- Job: hold a printed target flat beside a docking ring on a test room floor. A camera on a robot arm steers by it.
- Datum: the ring's axis, with y pointing outward, on the top face of the plate that carries the ring.
- The ring is 100 mm in radius and stands 38 mm high; its three guide lobes reach 52.5 mm.
- The carrying plate ends at y = 145. It offers two M5 threads at x = ±35, y = 115, 15 mm deep.
- Screw heads 10 mm across stand on it at x = ±90.
- The target needs at least 80 x 100 mm of flat white face. An M5 screw at y = 224 holds its outer edge.
- People will step on it: allow 800 N at the outer edge.
- Indoors, −20 to +60 °C.
- 20 a year.

The target has to lie outside the ring, but the carrying plate stops at y = 145, so most of this part overhangs. I make it 92 x 130 mm, from y = 102 to y = 232. That leaves 2 mm to the ring, clears the screw heads at the sides, and gives about 112 mm of face beyond the two fixing screws.

A foot on the outer edge sets the thickness. With 800 N at 87 mm from the support, 10 mm of plate sees 45 MPa and sags about 0.45 mm, counting its bend over the 30 mm from the support back to the screws. The same 10 mm gives the target's screw a full thread.

It is a flat rectangle with three holes, so I have it laser cut from 6061-T6, drilled and tapped, tumbled, and painted white for the camera. The fixing holes are plain 5.5 mm clearance.

The part in FreeCAD (millimetres):

```python
"""Marker plate. Carries the printed target that a camera on the robot arm steers by."""

import FreeCAD as App
import Part
from FreeCAD import Vector

CLEAR = {2: 2.4, 2.5: 2.9, 3: 3.4, 4: 4.5, 5: 5.5, 6: 6.6, 8: 9}
MARKER, MARKER_Y, MARKER_T, TARGET_SCREW_Y = (92, 130), 167, 10, 224
MARKER_SCREWS = [(s * 35, 115) for s in (-1, 1)]


def drill(shape, places, d, depth):
    """Holes that go down from each place."""
    holes = [Part.makeCylinder(d / 2, depth, place, Vector(0, 0, -1)) for place in places]
    return shape.cut(holes)


width, height = MARKER
plate = Part.makeBox(width, height, MARKER_T, Vector(-width / 2, MARKER_Y - height / 2, 0))
corners = [e for e in plate.Edges if abs(e.BoundBox.ZLength - MARKER_T) < 0.01]
plate = plate.makeFillet(3, corners)
plate = drill(plate, [Vector(x, y, MARKER_T) for x, y in MARKER_SCREWS], CLEAR[5], MARKER_T)
plate = drill(plate, [Vector(0, TARGET_SCREW_Y, MARKER_T)], 5, MARKER_T)  # a black screw holds the target's outer edge

result = plate
Part.show(result)
```
